The encoder batteries of a welding robot sit in a cast box at the front of its base. The box needs a lid that a fitter can take off to change them.

Positions count back from the box's front face and sideways from the centre line.
- Seat: milled, 172 above the floor, from 5 to 172 back and 133 to each side.
- Opening: 28 to 147 back, from −108 to +76 sideways.
- A foam cord 4 thick lies round the opening in a groove 2.7 deep.
- M6 threads: at 15 and 160 back, at −122 and +90 sideways.
- Weld spatter and boots hit the box's front wall; the lid should shield it too, to within 50 of the floor. It may stand out 10 in front.
- IP54 at the opening. 600 a year.

One bent sheet can do both jobs, so I take 3 mm mild steel, laser-cut with a single bend and no tool of its own.

The top is 272 wide and covers the milled seat by 2 to 3 mm at the sides and back. It lands directly on the seat. The groove then sets the foam's squeeze at 1.3 of 4 mm, a third, however hard the screws are driven.

The front turns down and ends 40 above the floor. It hangs 1.5 mm clear of the cast wall, so a rough casting can't keep the lid off its seat. The bend also stiffens the front edge between its two screws, which are 212 apart.

Four holes of 6.6 take the M6 screws. The edges are tumbled, since hands will hold them, and the lid is powder-coated.

The model, in CadQuery:

```python
"""Front lid, in its place on the robot: x runs back, with the box's front face at x = -460; y = 0 is the centre line and z = 0 the floor."""

import cadquery as cq

CLEARANCE = {3: 3.4, 4: 4.5, 5: 5.5, 6: 6.6, 8: 9, 10: 11, 12: 13.5, 16: 17.5}
SHEET = 3


def grid(xs, ys):
    return [(x, y) for x in xs for y in ys]


FRONT_BOX = (-460, 148, 170)  # front, half width, top
LID_SEAT, LID_SCREWS = FRONT_BOX[2] + 2, grid((-445, -300), (-122, 90))

LID_HALF, LID_BACK, LID_DOWN = 136, -286, 40

front, top = FRONT_BOX[0] - SHEET * 1.5, LID_SEAT + SHEET  # outer faces
radius = 1.2 * SHEET  # inside the bend
outer = radius + SHEET

lid = (
    cq.Workplane("XZ")
    .moveTo(LID_BACK, top)
    .lineTo(front + outer, top)
    .tangentArcPoint((-outer, -outer))
    .lineTo(front, LID_DOWN)
    .lineTo(front + SHEET, LID_DOWN)
    .lineTo(front + SHEET, LID_SEAT - radius)
    .tangentArcPoint((radius, radius))
    .lineTo(LID_BACK, LID_SEAT)
    .close()
    .extrude(LID_HALF, both=True)
)

# Screw holes
lid = (
    lid.faces(">Z")
    .workplane(origin=(0, 0, 0))
    .pushPoints(LID_SCREWS)
    .hole(CLEARANCE[6])
)

result = lid
```
